This is the rear upright plate of a welding lathe's headstock. It holds the rear bearing ring and the drive. All sizes are from the spindle axis, seen from behind the machine's head with "far" toward the back wall.

- It stands on a base plate 1,465 below.
- Bearing ring: 560 outside, welded in; it pulls up with 126 kN.
- Reducer axis: 588 below. Its bracket is held by four M20 × 45 bolts at ±170, 383 and 793 below. The reducer is 280 across, its motor reaches 520 to the far side, and the unit goes in from behind and is shifted 5 up or down.
- Four 50 mm pillars are welded on at ±565, ±100.
- Two webs 20 thick meet the front at ±590.
- An M18 × 1 switch sits 420 to the far side, level with the axis. A grease line passes 340 to the near side, 60 up.
- The guard over it is ±800 wide, 250 high there, rising to 550 at ±200.

Two a year.

One flat plate can carry all of this. I cut it by laser from 25 mm S235. The pillars and webs set the width: 1,240 leaves 30 outside each pillar. Above the axis it keeps that width to 200, then tapers to 500 wide at 400, under the guard's slope.

The ring's hole is 560.4, which is enough for a ring that is welded.

The reducer's window is 720 × 320 with 40 mm corners, from 160 on the near side to 560 on the far side. That gives the reducer at least 20 all round, which covers the 5 mm shift, and lets the motor through with the bracket on it. On the window's two sides 520 × 25 mm of plate remain in all, so the 126 kN pull averages 10 MPa. The two sides don't share it evenly: 460 remain on the near side and only 60 on the far side, with their middles 390 and 590 from the axis. The far strip takes 126 × 390 / 980 = 50 kN, which is 33 MPa even without help from its web. S235 of this thickness yields at 225 MPa, so the strip is strong enough.

The plate's thickness also gives the bracket's M20 bolts their full thread, tapped right through. The switch screws into its own M18 × 1 hole, and the grease line has a 25 mm hole.

The model, in FreeCAD:

```python
"""Gear wall."""

import FreeCAD as App
import Part
from FreeCAD import Vector

AXIS_Z = 1650
PAD = (120, 500, 30)
SOLE, WEB, WAY = (500, 20), (100, 70), (180, 40)
SOLE_TOP = PAD[2] + SOLE[1]
BED_TOP = SOLE_TOP + WEB[1] + WAY[1]
HEAVY_T = 25
BEARING_SEAT = (560, 30)
LINE_HOLE, LINE_HOLE_AT = 25, (-340, 60)  # for the front bearing's grease line
STOCK_W = 1700
HEAD_BASE = (1040, STOCK_W, HEAVY_T)
HEAD_FLOOR = BED_TOP + HEAD_BASE[2]
REAR_PLATE_W, REAR_SHOULDER, REAR_TOP = 1240, 1850, (500, 2050)
GEAR_MODULE = 6
GEAR_TEETH = 168
PINION_TEETH = 28
PINION_Z = AXIS_Z - GEAR_MODULE * (GEAR_TEETH + PINION_TEETH) / 2
REDUCER_WINDOW = (-160, 560, 320)
BRACKET_BOLTS = (340, 410)
INDEX_AT = (420, 0)
SWITCH = (18, 1, 90)
SLOT_PLAY = 0.4


def row(pitch, count, middle=0):
    return [middle + pitch * (k - (count - 1) / 2) for k in range(count)]


def corners(apart, centre=(0, 0)):
    dx, dy = apart
    return [(x, y) for x in row(dx, 2, centre[0]) for y in row(dy, 2, centre[1])]


def both_sides(half):
    """An outline that is symmetric about the y axis."""
    points = [Vector(x, y, 0) for x, y in [*half, *[(-x, y) for x, y in half[::-1]]]]
    return Part.Face(Part.makePolygon([*points, points[0]]))


def holes(d, points=((0, 0),)):
    """Cutters for holes right through the plate."""
    return [Part.makeCylinder(d / 2, HEAVY_T + 2, Vector(x, y, -1)) for x, y in points]


def window(size, centre=(0, 0), radius=40):
    height = HEAVY_T + 2
    box = Part.makeBox(size[0], size[1], height, Vector(centre[0] - size[0] / 2, centre[1] - size[1] / 2, -1))
    return box.makeFillet(radius, [e for e in box.Edges if abs(e.BoundBox.ZLength - height) < 0.01])


down = PINION_Z - AXIS_Z
plate = both_sides([
    (REAR_PLATE_W / 2, HEAD_FLOOR - AXIS_Z),
    (REAR_PLATE_W / 2, REAR_SHOULDER - AXIS_Z),
    (REAR_TOP[0] / 2, REAR_TOP[1] - AXIS_Z),
]).extrude(Vector(0, 0, HEAVY_T))
plate = plate.cut([
    *holes(BEARING_SEAT[0] + SLOT_PLAY),
    *holes(LINE_HOLE, [LINE_HOLE_AT]),
    window((REDUCER_WINDOW[1] - REDUCER_WINDOW[0], REDUCER_WINDOW[2]), (sum(REDUCER_WINDOW[:2]) / 2, down)),
    *holes(20, corners(BRACKET_BOLTS, (0, down))),
    *holes(SWITCH[0], [INDEX_AT]),
])

result = plate
Part.show(result)
```
